An undriven cart wheel turns together with its shaft, between two bearings. Distances are from the wheel's middle, along the axis.

- Wheel: hub 90 mm long, bore 70 H7, pressed on from one side against a stop, with a 20 x 12 x 80 key, 7.5 mm deep in the shaft.
- Bearings: spherical rollers 22212, 60 x 110 x 28, centred at ±100, each held by a shoulder and a 60 x 2 circlip (groove 57 x 2.15).
- A lip seal for a 70 mm shaft runs at 59 to 69 on each side. Its cover begins at 53.
- Blind covers leave room for the shaft's ends up to ±137.
- Load: 25.8 kN at the wheel and 5.2 kN sideways at its rim, 150 mm from the axis, turning at 26 rpm.
- 200 a year, in dusty halls.

At the wheel the shaft is bent by 25.8 kN × 0.2 / 4 = 1.29 kN m, and the sideways push adds 5.2 × 0.15 / 2 = 0.39 kN m. With its keyway the 70 mm section sees 57 MPa as it turns, which suits plain C45. It is turned from bar, and the seats are ground between centres.

A collar of 82 mm, 6 mm wide, stops the wheel and stays 2 mm clear of the seal's cover. The wheel's seat is 70.06 mm for the press fit.

The seal tracks on both sides are 69.9 mm. The wheel's bore slides over one of them on its way and does not score it. Each track begins with a 20 degree cone, so the lip climbs on without folding.

The journals are 60.02 mm, and the step up to the track is the bearings' shoulder. The shaft ends 7 mm beyond each bearing, enough to back the circlip's groove. The total length is 242 mm.

The part in build123d (millimetres):

```python
"""Idle shaft."""

from build123d import *

SEAT_SPAN = 100  # from a wheel's middle to the middle of each housing, and of the web above it
HUB_L = 90
WHEEL_BORE, WHEEL_GRIP = 70, 0.06  # H7/r6
JOURNAL_GRIP = 0.02
WHEEL_KEY = (20, 12, 80, 7.5, 4.9)  # DIN 6885: width, height, length, depth in the shaft, depth in the hub
COLLAR_D, COLLAR_L = 82, 6
ROLLER = (60, 110, 28)  # 22212
CIRCLIP_GROOVE_D = 57
CIRCLIP_GROOVE_W = 2.15
JOURNAL_IN, JOURNAL_OUT = SEAT_SPAN - ROLLER[2] / 2, SEAT_SPAN + ROLLER[2] / 2
SHAFT_END = JOURNAL_OUT + 7
WHEEL_SEAL = (WHEEL_BORE, 90, 10)  # DIN 3760
AXLE_SEAL = (ROLLER[0], 90, 10)
TRACK_PLAY, SEAL_LEAD = 0.1, (1.5, 4)  # a lip's track is h11, so that rings pass without scoring it, and begins with a 20 degree cone
INPUT_SEAL, OUTPUT_SEAL = (40, 62, 7), (55, 72, 8)
WHEEL_TRACK, AXLE_TRACK, OUTPUT_TRACK, INPUT_TRACK = SEAL_TRACKS = [seal[0] - TRACK_PLAY for seal in (WHEEL_SEAL, AXLE_SEAL, OUTPUT_SEAL, INPUT_SEAL)]


def half_section(points):
    """The section of a round piece, from (radius, z) points."""
    with BuildSketch(Plane.XZ) as section:
        Polygon(*points, align=None)
    return section.sketch


def shaft_section(steps, start, lead=1):
    """The section of a shaft from (diameter, z at which it ends) steps, with a lead-in at both ends and where a seal's lip climbs on its track."""
    sizes, ends, points = [0, *[d for d, _ in steps], 0], [start, *[z for _, z in steps]], []
    for before, d, after, low, high in zip(sizes, sizes[1:], sizes[2:], ends, ends[1:]):
        for beside, z, way in ((before, low, 1), (after, high, -1)):
            drop, run = SEAL_LEAD if d in SEAL_TRACKS and beside < d else (0, 0) if beside else (lead, lead)
            points += [(d / 2 - drop, z), (d / 2, z + way * run)][::way] if drop else [(d / 2, z)]
    return half_section([(0, start), *points, (0, ends[-1])])


def key_seat(key, shaft_d, z):
    """The floor of a shaft's keyway, which opens toward +X."""
    with BuildSketch(key_plane(key, shaft_d, z)) as seat:
        SlotOverall(key[2], key[0])
    return seat.sketch


def key_plane(key, shaft_d, z):
    return Plane((shaft_d / 2 - key[3], 0, z), x_dir=(0, 0, 1), z_dir=(1, 0, 0))


JOURNAL_D = ROLLER[0] + JOURNAL_GRIP
WHEEL_SHAFT_STEPS = [(JOURNAL_D, -JOURNAL_IN), (WHEEL_TRACK, -HUB_L / 2 - COLLAR_L), (COLLAR_D, -HUB_L / 2), (WHEEL_BORE + WHEEL_GRIP, HUB_L / 2), (WHEEL_TRACK, JOURNAL_IN), (JOURNAL_D, SHAFT_END)]
CIRCLIP_GROOVES = [(JOURNAL_OUT, JOURNAL_OUT + CIRCLIP_GROOVE_W), (-JOURNAL_OUT - CIRCLIP_GROOVE_W, -JOURNAL_OUT)]
steps = WHEEL_SHAFT_STEPS
start = -SHAFT_END

with BuildPart() as shaft:
    revolve(shaft_section(steps, start), Axis.Z)
    for low, high in CIRCLIP_GROOVES:
        revolve(half_section([(CIRCLIP_GROOVE_D / 2, low), (ROLLER[0], low), (ROLLER[0], high), (CIRCLIP_GROOVE_D / 2, high)]), Axis.Z, mode=Mode.SUBTRACT)
    extrude(key_seat(WHEEL_KEY, WHEEL_BORE, 0), amount=WHEEL_KEY[1], mode=Mode.SUBTRACT)

result = shaft.part
```
